- Carries load cell and upper grip in front of a tensile tester's column.
- Datum: load axis at the arm's top; x right, y rear, z up.
- Carriage: face y 106; M10 screws from behind at x ±30, z -11 and -31; 8 mm dowels at x ±18, z -21.
- Column: front y 87, mouth 97 mm wide; moving parts clear it by 3 mm.
- Cell: hung by an M10 screw on the axis. The specimen is gripped at z -238 and may move 0.3 mm sideways.
- Bellows plates, above and below: M3 at x ±13, y 97.
- Limit striker: left face x -47.5, M4 at y 49 and 63, z -20.
- Socket bracket, below: M3 at x -21, y 29 and 43. Its cable goes back to the carriage at x -20, z -37, through 7 mm.
- Load: 5 kN up or down. Indoors; 300 a year.

Stiffness decides the material. From the load axis back, the arm is 95 × 30 mm up to y 48, on average 95 × 36 mm along the ramp to y 69, and 91 × 42 mm to the carriage at y 106. In steel it tilts 5000 / (2 × 210,000) × (48² / 213,750 + (69² − 48²) / 369,360 + (106² − 69²) / 561,834) = 0.34 mrad. The specimen end, 223 mm below its middle, then moves 0.08 mm. In aluminium it would move 0.23 mm. That is also within the 0.3 mm allowed, but it leaves only 0.07 mm for the tilt of carriage and guide, which adds to it; steel leaves 0.22 mm. So the arm is milled from C45 and painted.

- **Depth:** 30 mm at the cell, 42 mm at the root, where the moment reaches 5 kN × 0.106 m = 530 N m. With the screw holes taken off, that is about 21 MPa.
- **Ramp:** it joins the two depths, and the cable's hole comes out in it.
- **Tongue:** 91 mm wide, so it passes the column's mouth with 3 mm on each side.
- **Ears:** in front of the column the arm flares to 112 mm and covers the gaps beside the tongue.
- **Screw threads:** M10, 23 mm deep in the rear face, with two dowels to place the arm.

The model, in CadQuery:

```python
"""Arm. z = 0 is its top face, and y = 0 lies 80 mm behind the load axis. The heights from 661 to 698 are counted from the bench."""

import math
import cadquery as cq

AXIS_Y = -80
COLUMN_FRONT = 7
MOUTH_HALF = 48.5
STRIP_Y = 17
STRIP_SCREW_X = 13
CARRIAGE_FRONT = 26
ARM_TOP, ARM_T, ARM_ROOT_T, ARM_HALF, ARM_CHAMFER = 698, 30, 42, 47.5, 1
ARM_NOSE, ARM_NOSE_HALF, ARM_SHOULDER, ARM_ROUND, ARM_RAMP = -127, 27, -105, 12, (-32, -11)
COLUMN_PLAY = 3  # all that moves clears the extrusion by so much
TONGUE_HALF, ARM_EAR_HALF, ARM_EAR_Y, ARM_EAR_T, ARM_FLARE = MOUTH_HALF - COLUMN_PLAY, 56, COLUMN_FRONT - COLUMN_PLAY, 4, 10.5
ARM_BOLTS = [(x, z) for x in (-30, 30) for z in (667, 687)]
ARM_DOWELS, DOWEL_HOLE = [(-18, 677), (18, 677)], (8, 14)
LEAD_HOLE, LEAD_HOLE_D = (-20, 661), 7  # the cell's cable passes arm and carriage here
CELL_THREAD = 10
SOCKET_X = -7
SOCKET_Y = -44
SOCKET_SCREWS = [(-14, -7), (-14, 7)]
STRIKER_Z = 673
STRIKER_T = 10
STRIKER_SCREWS = (-31, -17)
PITCH = {2: 0.4, 3: 0.5, 4: 0.7, 5: 0.8, 6: 1, 8: 1.25, 10: 1.5, 12: 1.75}  # ISO 261
TAPPED = {3: 8, 4: 11, 5: 9, 6: 13, 8: 18, 10: 23}  # usual depth of a blind thread
CLEAR = {3: 3.4, 3.5: 3.9, 4: 4.5, 5: 5.5, 6: 6.6, 8: 9, 10: 11, 12: 13}  # ISO 273


def shifted(points, x, y=0):
    return [(px + x, py + y) for px, py in points]


def drill(body, face, points, diameter, depth):
    """Holes along the normal of the face's workplane, or against it if the depth is negative."""
    return body.copyWorkplane(face).pushPoints(points).circle(diameter / 2).cutBlind(depth)


def tap(body, face, points, thread, way=1):
    """Blind threads, with the core hole three pitches deeper."""
    depth = TAPPED[thread]
    body = drill(body, face, points, thread - PITCH[thread], way * (depth + 3 * PITCH[thread]))
    return drill(body, face, points, thread, way * depth)


STRIP_SCREWS = [(-STRIP_SCREW_X, STRIP_Y), (STRIP_SCREW_X, STRIP_Y)]


def arm_plan():
    """It flares into an ear before each lip of the column."""
    ear = ARM_EAR_Y - ARM_EAR_T
    flare = ear - math.sqrt(ARM_FLARE**2 - (ARM_HALF + ARM_FLARE - ARM_EAR_HALF) ** 2)
    return (
        cq.Workplane("XY")
        .moveTo(0, ARM_NOSE)
        .lineTo(ARM_NOSE_HALF, ARM_NOSE)
        .lineTo(ARM_HALF, ARM_SHOULDER)
        .lineTo(ARM_HALF, flare)
        .tangentArcPoint((ARM_EAR_HALF, ear), relative=False)
        .lineTo(ARM_EAR_HALF, CARRIAGE_FRONT)
        .lineTo(0, CARRIAGE_FRONT)
        .mirrorY()
    )


top = cq.Workplane("XY")
root_underside = cq.Workplane("XY", origin=(0, 0, -ARM_ROOT_T))
underside = cq.Workplane("XY", origin=(0, 0, -ARM_T))
root = cq.Workplane("XZ", origin=(0, CARRIAGE_FRONT, -ARM_TOP))
flank = cq.Workplane("YZ", origin=(-ARM_HALF, 0, -ARM_TOP))

arm = (
    arm_plan()
    .extrude(-ARM_ROOT_T)
    .edges("|Z")
    .edges(">>Y[1]")
    .fillet(ARM_ROUND)
    .faces(">Z")
    .edges()
    .chamfer(ARM_CHAMFER)
)

# leaves the tongue that passes the column's mouth
arm = (
    arm.copyWorkplane(top)
    .pushPoints([(side * (TONGUE_HALF + ARM_EAR_HALF) / 2, (ARM_EAR_Y + CARRIAGE_FRONT) / 2) for side in (-1, 1)])
    .rect(ARM_EAR_HALF - TONGUE_HALF, CARRIAGE_FRONT - ARM_EAR_Y)
    .cutBlind(-ARM_ROOT_T)
)

ramp = (
    cq.Workplane("YZ")
    .polyline([(ARM_NOSE, -ARM_T), (ARM_RAMP[0], -ARM_T), (ARM_RAMP[1], -ARM_ROOT_T), (ARM_NOSE, -ARM_ROOT_T)])
    .close()
    .extrude(ARM_HALF, both=True)
)
arm = arm.cut(ramp)

arm = drill(arm, top, [(0, AXIS_Y)], CLEAR[CELL_THREAD], -ARM_T)
arm = tap(arm, root, ARM_BOLTS, 10)
arm = drill(arm, root, ARM_DOWELS, *DOWEL_HOLE)
arm = drill(arm, root, [LEAD_HOLE], LEAD_HOLE_D, CARRIAGE_FRONT - ARM_RAMP[0])
arm = tap(arm, top, STRIP_SCREWS, 3, way=-1)
arm = tap(arm, root_underside, STRIP_SCREWS, 3)
arm = tap(arm, underside, shifted(SOCKET_SCREWS, SOCKET_X, SOCKET_Y), 3)
arm = tap(arm, flank, [(y, STRIKER_Z + STRIKER_T / 2) for y in STRIKER_SCREWS], 4)

result = arm
```
